- Job: a removable cross bar that ties the two side plates of a walking frame and props both footplates from below.
- Datum: the middle of the bar.
- Side plates: 20 mm thick, from 245 to 265 mm each side. Each has a slot 12.4 mm high, open to the front and closed 8 mm behind the axis of its latch pin.
- Latches: a sprung 5 mm pin rises from below into each slot, 255 mm from the middle, and reaches about 4 mm into the bar.
- Load: 1,000 N down from one footplate, centred 136 mm from the middle.
- The user's carer pulls it out by hand and may put it back either way up.
- The footplates' height can follow the bar.
- Indoors, some rain. 300 a year.

The bar is a beam on supports 510 mm apart. The moment under the load is 1,000 x 119 x 391 / 510 = 91 N m. In a 16 mm round bar that gives 227 MPa, which 6061 at about 240 MPa would barely stand, so it is 7075-T6.

It is sawn 530 mm long, flush with the plates' outer faces, and then milled. Flats 12 mm across fit the slots and stop the bar turning, so its holes stay over the pins. The flats end in shoulders 244.5 mm from the middle, 0.5 mm inside each plate, which centre it sideways.

The 6.5 mm latch holes go right through and are countersunk on both flats. A 5 mm pin therefore finds its hole whichever way up the bar goes in.

The part in CadQuery (millimetres):

```python
"""Front bar, drawn about its middle with its length along z and y up. Its flats and their shoulders bring the holes over the plungers, whichever way up it goes in."""

import cadquery as cq

FRAME_X, FRAME_T = 245, 20
FRAME_OUT = FRAME_X + FRAME_T
ROD_D, FRONT_BAR_L, BAR_FLATS, BAR_SHOULDER_X, BAR_HOLE = 16, 2 * FRAME_OUT, 12, FRAME_X - 0.5, 6.5

flats = (
    cq.Workplane("YZ")
    .rarray(BAR_FLATS + ROD_D, 2 * FRAME_OUT, 2, 2)
    .box(ROD_D, 2 * (FRAME_OUT - BAR_SHOULDER_X), ROD_D)
)

bar = cq.Workplane("XY").cylinder(FRONT_BAR_L, ROD_D / 2).cut(flats)

# Each hole is drilled and countersunk from both flats, to meet in the middle
front_bar_holes = [(e * (FRAME_X + FRAME_T / 2), 0) for e in (1, -1)]
bar = (
    bar.copyWorkplane(cq.Workplane("ZX", origin=(0, BAR_FLATS / 2, 0)))
    .pushPoints(front_bar_holes)
    .cskHole(BAR_HOLE, BAR_HOLE + 1.5, 90, depth=BAR_FLATS / 2, clean=False)
    .copyWorkplane(cq.Workplane("XZ", origin=(0, -BAR_FLATS / 2, 0)))
    .pushPoints([(y, x) for x, y in front_bar_holes])
    .cskHole(BAR_HOLE, BAR_HOLE + 1.5, 90, depth=BAR_FLATS / 2, clean=False)
)

result = bar
```
